Lower body of a four-wheeled outdoor robot, 120 a year. Datum: robot's middle on the road; x left, y aft, z up, mm.

- Wheel housings seat at x ±174, y ±182, z 130: spigot 50; M6 at y ±39, z ±18 from the axle; M5 screws pass at ±25, ±25.
- Each wheel: 290 N up, 200 N sideways at the road, 69 outside the seat.
- Battery 270 × 260, centred, enters from below. Its cover's M5 screws: (±153, 0), (±153, ±140), (±50, ±140).
- M5 screws from above: z 215, x ±157, y ±118, ±98, −47, 63.
- M5 side screws: z 174, y −45, 45, 311.
- Welded end walls: y −296 (top z 190) and y 320 (top z 202), lowest 46 sloping in at 45°.
- On the floor, M4: 120 × 56 at (0, ±186); 44 × 20 at (−55, 251); 54 × 16 at (45, 251).
- Below, M3: 176 × 8 at (0, −239); 54 × 54 at (122, −186). Leads: (−78, −239), (100, −186).
- Underside above z 60. Rain.

The wheels load the side walls hardest: 290 × 0.069 + 200 × 0.13 = 46 N·m at each housing. Over screw rows 36 mm apart, with two M6 a row, that is at most 640 N a screw, which pressed-in nuts in 3 mm sheet can hold.

I make floor and both sides from one laser-cut blank of 5052-H32, which bends without cracking and welds to the end walls. Four bends do it. The floor lies at z 66. Along the middle, between y ±128, each side rises to z 215 and turns in by 28 mm. That flange carries the twelve upper M5 nuts, and stiffens the side where the battery opening weakens the floor.

The opening is 274 × 264 mm, 2 mm clear of the battery all round, with ten nuts about it. The side edges follow the 45° slopes of the end walls. Two 10 mm holes near opposite corners of the floor take drain valves.

The part in build123d (millimetres):

```python
"""Tub."""

import math
from collections import namedtuple
from build123d import *

SIDES = (1, -1)
UP = (0, 0, 1)
DOWN = (0, 0, -1)
SKIN = 2
PLATE = 3
WELD_GAP = 0.1
PITCH = {2: 0.4, 2.5: 0.45, 3: 0.5, 4: 0.7, 5: 0.8, 6: 1, 8: 1.25, 10: 1.5, 12: 1.75, 16: 2}
CLEAR = {2: 2.4, 3: 3.4, 4: 4.5, 5: 5.5, 6: 6.6}
CLINCH = {3: (4.2, 6.3, 1.5), 4: (5.4, 7.9, 2), 5: (6.4, 8.7, 2), 6: (8.7, 11, 4)}  # hole, body, height
AXLE_Y = 182
AXLE_Z = 130
HOUSING_SPIGOT = 50
HOUSING_BOLTS = [(x, y) for x in (-18, 18) for y in (-39, 39)]
GEAR_BOLTS = [(x, y) for x in (-25, 25) for y in (-25, 25)]  # 60 mm square flange
TUB_X = 174
FLOOR_Z = 66
TUB_TOP = 202
RAMP = 46
TUB_FRONT = -296
TUB_REAR = 320
LEDGE_Z, LEDGE_Y, LEDGE_W, LEDGE_X = 215, 128, 28, 157  # the sides' top flanges and their line of nuts
BATTERY = (270, 260, 165)
BATTERY_PLAY = 2
BELLY_BOLTS = (153, 140, 50)
DRAINS = [(-140, -232), (140, 256)]
STRAP_BOLT_Y = 98
MOUNT_Y = 118
MOUNT_H = 30
BRIDGE_BOLT_Y = 55
SKIRT_BOLTS = (-45, 45, 311)
SKIRT_BOLT_Z = 174
SERVICE_Y = 258
TRAY_Z = LEDGE_Z + SKIN + MOUNT_H + SKIN
BELLY_OPENING = [size + 2 * BATTERY_PLAY for size in BATTERY[:2]]
PAN_Y = 8
Unit = namedtuple("Unit", "size pitch thread at fins sockets", defaults=(0, 0))
INSIDE = FLOOR_Z + PLATE
UNITS = {
    "Motor driver": Unit((140, 80, 34), (120, 56), 4, [(0, -186, INSIDE), (0, 186, INSIDE)], 12, 6),
    "Contactor": Unit((56, 42, 52), (44, 20), 4, [(-55, 251, INSIDE)], 0, 4),
    "Precharge resistor": Unit((70, 30, 16), (54, 16), 4, [(45, 251, INSIDE)], 0, 2),
    "Fuse holder": Unit((70, 30, 24), (54, 16), 4, [(-58, SERVICE_Y, 280)]),
    "Fuse block": Unit((90, 40, 26), (76, 26), 4, [(-58, SERVICE_Y, 241)]),
    "Shell socket": Unit((90, 40, 14), (76, 26), 4, [(58, SERVICE_Y, 250)]),
    "Guide sensor": Unit((200, 18, 13), (176, 8), 3, [(0, -239, FLOOR_Z)]),
    "Tag reader": Unit((70, 70, 13), (54, 54), 3, [(122, -186, FLOOR_Z)]),
    "Computer": Unit((150, 100, 50), (130, 70), 4, [(-45, -88, TRAY_Z)], 16, 6),
    "Network switch": Unit((70, 96, 26), (50, 70), 3, [(80, -88, TRAY_Z)], 0, 4),
    "Radio": Unit((76, 56, 24), (60, 40), 3, [(-82, 8, TRAY_Z)], 0, 3),
    "Converter 12 V": Unit((66, 56, 30), (54, 40), 3, [(2, 8, TRAY_Z)], 8, 4),
    "Converter 24 V": Unit((66, 56, 30), (54, 40), 3, [(84, 8, TRAY_Z)], 8, 4),
}
UNDER, ON_BRACKET = ("Guide sensor", "Tag reader"), ("Fuse holder", "Fuse block", "Shell socket")


def corners_of(pitch, centre=(0, 0)):
    return [(centre[0] + i * pitch[0] / 2, centre[1] + j * pitch[1] / 2) for i in SIDES for j in SIDES]


FLIP = Rot(180, 0, 0)
WHEELS = {"front left": (1, -1), "front right": (-1, -1), "rear left": (1, 1), "rear right": (-1, 1)}
STATIONS = [Location(Plane(origin=(0, end * AXLE_Y, AXLE_Z), x_dir=UP, z_dir=(side, 0, 0))) for side, end in WHEELS.values()]


def polygon(points):
    return Face(Wire.make_polygon([Vector(p) for p in points]))


def disc(diameter):
    return Face(Wire.make_circle(diameter / 2))


def oblong(width, height, radius):
    outline = Face.make_rect(width, height)
    return outline.fillet_2d(radius, outline.vertices())


def half_section(*points, edge=0.5):
    """The sketch of a turned piece from its corners (diameter, z), outside upward first. Square outer corners are chamfered."""
    rim, out = [Vector(d / 2, 0, z) for d, z in points], []
    for a, b, c in zip(rim[-1:] + rim, rim, rim[1:] + rim[:1]):
        come, go = (b - a).normalized(), (c - b).normalized()
        broken = edge and b.X > 0 and come.cross(go).Y < -0.95 and min((b - a).length, (c - b).length) > 1.5
        out += [b - come * edge, b + go * edge] if broken else [b]
    return polygon(out)


def drill_depth(bore):
    """How deep the drill's full diameter goes."""
    return bore.depth + (2.5 * PITCH[bore.d] if bore.blind and bore.kind == "tap" else 0)


def pilot(bore):
    """The drill that comes first."""
    return round(bore.d - {"tap": PITCH.get(bore.d, 1), "ream": 0.2}.get(bore.kind, 0), 2)


def hole(bore):
    """The room of a hole that enters at the origin and runs along -z."""
    mouth = [(bore.head, 0), (bore.d, (bore.d - bore.head) / 2)] if bore.head else [(bore.d, 0)]
    core, deep = pilot(bore), drill_depth(bore)
    end = [(core, -bore.depth), (core, -deep)] * (deep > bore.depth) + [(0, -deep - 0.3 * core)] if bore.blind else [(0, -bore.depth)]
    return Solid.revolve(half_section((0, 0), *mouth, (bore.d, -bore.depth), *end, edge=0), 360, Axis.Z)


def holes(table):
    return [hole(bore).moved(at) for bore, places in table for at in places]


def clipped(corners, normal, limit):
    """The part of a polygon that lies behind a plane."""
    kept = []
    for a, b in zip(corners, corners[1:] + corners[:1]):
        over_a, over_b = normal.dot(a) - limit, normal.dot(b) - limit
        if over_a < 1e-6:
            kept.append(a)
        if min(over_a, over_b) < -1e-6 and max(over_a, over_b) > 1e-6:
            kept.append(a + (b - a) * (over_a / (over_a - over_b)))
    return kept


class Facet:
    """One flat of a blank: its outer face as drawn to the sharp corners, and what bends and seams leave of it."""

    def __init__(self, corners, out=None):
        corners = [Vector(p) for p in corners]
        normal = sum((a.cross(b) for a, b in zip(corners, corners[1:] + corners[:1])), Vector()).normalized()
        way = -1 if out and normal.dot(Vector(out)) < 0 else 1
        self.drawn, self.normal, self.cuts = corners[::way], normal * way, []
        self.corners = list(self.drawn)
        across = Vector(0, 1, 0) if abs(normal.X) > 0.7 else Vector(1, 0, 0)
        self.plane = Plane(origin=corners[0], x_dir=across - self.normal * across.dot(self.normal), z_dir=self.normal)

    def edge_with(self, other):
        """The edge that this facet shares with another, or None."""
        for a, b in zip(self.drawn, self.drawn[1:] + self.drawn[:1]):
            along = (b - a).normalized()
            shared = [(p - a).dot(along) for p in other.drawn if (p - a).cross(along).length < 1e-4]
            if len(shared) > 1 and min(max(shared), (b - a).length) - max(min(shared), 0) > 0.5:
                return a, along

    def set_back(self, edge, distance):
        out = edge[1].cross(self.normal)
        self.corners = clipped(self.corners, out, out.dot(edge[0]) - distance)

    def face(self):
        outline = polygon(self.corners)
        return outline.cut(*self.cuts).face() if self.cuts else outline


Fold = namedtuple("Fold", "parent child start along angle setback")


class Blank:
    """A piece of sheet, bent at an inner radius of its thickness. The metal lies behind the facets' outer faces."""

    def __init__(self, thickness, corners, out=None):
        self.t, self.facets, self.folds = thickness, [Facet(corners, out)], []

    def flange(self, corners):
        child = Facet(corners)
        parent = next(f for f in self.facets if f.edge_with(child))
        start, along = parent.edge_with(child)
        if child.edge_with(parent)[1].dot(along) > 0:
            child = Facet(corners[::-1])
        inward = along.cross(child.normal)
        angle = math.degrees(math.atan2(inward.dot(parent.normal), inward.dot(along.cross(parent.normal))))
        setback = self.t * (2 if angle < 0 else 1) * math.tan(math.radians(abs(angle)) / 2)
        parent.set_back((start, along), setback)
        child.set_back((start, -along), setback)
        self.facets.append(child)
        self.folds.append(Fold(parent, child, start, along, angle, setback))

    def stop(self, point, normal, only=None):
        """Keeps the whole thickness behind a plane."""
        normal = Vector(normal).normalized()
        for facet in only or self.facets:
            facet.corners = clipped(facet.corners, normal, normal.dot(Vector(point)) + min(0, self.t * normal.dot(facet.normal)))

    def butt(self, thickness, neighbours, only=None):
        """Cuts the edges back to butt against these facets of another sheet, for a corner weld."""
        for facet in only or self.facets:
            for other in neighbours:
                if edge := facet.edge_with(other):
                    turn = math.acos(facet.normal.dot(other.normal))
                    lap = thickness * math.sin(turn) if turn < math.pi / 2 else (thickness - self.t * math.cos(turn)) / math.sin(turn)
                    facet.set_back(edge, lap + WELD_GAP)

    def close(self, other):
        """Fits this sheet into the open end of another, clear of the other's bends."""
        self.butt(other.t, other.facets)
        for fold in other.folds:
            half, out = math.radians(fold.angle) / 2, (fold.parent.normal + fold.child.normal).normalized()
            if fold.angle < -30:
                near = [f for f in self.facets if f.edge_with(fold.parent) and f.edge_with(fold.child)]
                if near:
                    self.stop(fold.start - out * (other.t * (2 / math.cos(half) - math.cos(half)) + WELD_GAP), out, near)

    def cut(self, outline, *points):
        """Cuts an outline, or a hole of that diameter, at each point."""
        for point in map(Vector, points):
            facet = min(self.facets, key=lambda f: abs(f.normal.dot(point - f.drawn[0])) + polygon(f.drawn).distance_to(point) / 10)
            foot = point - facet.normal * facet.normal.dot(point - facet.drawn[0])
            shape = outline if isinstance(outline, Face) else disc(outline)
            facet.cuts.append(shape.moved(Location(Plane(origin=foot, x_dir=facet.plane.x_dir, z_dir=facet.normal))))

    def span(self, fold):
        """The two ends of a bend, where it leaves the parent's flat."""
        reach = []
        for facet, way in ((fold.parent, -1), (fold.child, 1)):
            inward = fold.along.cross(facet.normal) * way
            reach.append([(p - fold.start).dot(fold.along) for p in facet.corners if abs((p - fold.start).dot(inward) - fold.setback) < 1e-4])
        root = fold.start - fold.along.cross(fold.parent.normal) * fold.setback
        return root + fold.along * max(map(min, reach)), root + fold.along * min(map(max, reach))


def positions(places):
    return [at.position for at in places]


def unit_places(name):
    return [Pos(*at) * (FLIP if name in UNDER else Rot(-90, 0, 0) if name in ON_BRACKET else Pos()) for at in UNITS[name].at]


def unit_bolts(name):
    return [tuple((at * Pos(*p)).position) for at in unit_places(name) for p in corners_of(UNITS[name].pitch)]


SKIRT_POINTS = [(side, y) for side in SIDES for y in SKIRT_BOLTS]
BRIDGE_POINTS = corners_of((2 * LEDGE_X, 2 * BRIDGE_BOLT_Y), (0, PAN_Y))
STRAP_POINTS, MOUNT_POINTS = (corners_of((2 * LEDGE_X, 2 * y)) for y in (STRAP_BOLT_Y, MOUNT_Y))
BELLY_POINTS = [(s * BELLY_BOLTS[0], k * BELLY_BOLTS[1]) for s in SIDES for k in (-1, 0, 1)] + corners_of((2 * BELLY_BOLTS[2], 2 * BELLY_BOLTS[1]))
ON_FLOOR = [name for name, unit in UNITS.items() if unit.at[0][2] <= INSIDE]
UNDER_LEADS = {"Guide sensor": (-78, -239), "Tag reader": (100, -186)}


def tub_blank():
    """Floor and both sides, with a flange along the middle of each side. The battery comes and goes through the floor."""
    front, rear = TUB_FRONT + RAMP, TUB_REAR - RAMP
    side = [(front, FLOOR_Z), (rear, FLOOR_Z), (TUB_REAR, FLOOR_Z + RAMP), (TUB_REAR, TUB_TOP), (LEDGE_Y, TUB_TOP), (LEDGE_Y, LEDGE_Z),
            (-LEDGE_Y, LEDGE_Z), (-LEDGE_Y, TUB_TOP), (TUB_FRONT, TUB_TOP), (TUB_FRONT, FLOOR_Z + RAMP)]
    blank = Blank(PLATE, [(-TUB_X, front, FLOOR_Z), (TUB_X, front, FLOOR_Z), (TUB_X, rear, FLOOR_Z), (-TUB_X, rear, FLOOR_Z)], DOWN)
    for s in SIDES:
        blank.flange([(s * TUB_X, y, z) for y, z in side])
        blank.flange([(s * x, y, LEDGE_Z) for x, y in ((TUB_X, -LEDGE_Y), (TUB_X, LEDGE_Y), (TUB_X - LEDGE_W, LEDGE_Y), (TUB_X - LEDGE_W, -LEDGE_Y))])
    for at in STATIONS:
        for size, points in ((HOUSING_SPIGOT + 0.2, [(0, 0)]), (CLINCH[6][0], HOUSING_BOLTS), (CLEAR[5], GEAR_BOLTS)):
            blank.cut(size, *positions(at * Pos(*p, TUB_X) for p in points))
    blank.cut(CLINCH[5][0], *[(s * TUB_X, y, SKIRT_BOLT_Z) for s, y in SKIRT_POINTS], *[(*p, LEDGE_Z) for p in BRIDGE_POINTS + STRAP_POINTS + MOUNT_POINTS])
    for name in ON_FLOOR:
        blank.cut(CLEAR[UNITS[name].thread], *unit_bolts(name))
    blank.cut(10, *[(*p, FLOOR_Z) for p in (*UNDER_LEADS.values(), *DRAINS)])
    blank.cut(oblong(*BELLY_OPENING, 6), (0, 0, FLOOR_Z))
    blank.cut(CLINCH[5][0], *[(*p, FLOOR_Z) for p in BELLY_POINTS])
    return blank


def along(places, *heights):
    return [at * Pos(0, 0, z) for at in places for z in heights]


blank = tub_blank()
bores = ()

with BuildPart() as part:
    for facet in blank.facets:
        extrude(facet.face(), amount=blank.t, dir=-facet.normal)
    for fold in blank.folds:
        (a, b), depth = blank.span(fold), fold.parent.normal * blank.t
        axis = Axis(a + depth, -fold.along) if fold.angle > 0 else Axis(a - depth * 2, fold.along)
        add(Solid.revolve(polygon([a, b, b - depth, a - depth]), abs(fold.angle), axis))
    if bores:
        add(holes(bores), mode=Mode.SUBTRACT)

result = part.part
```
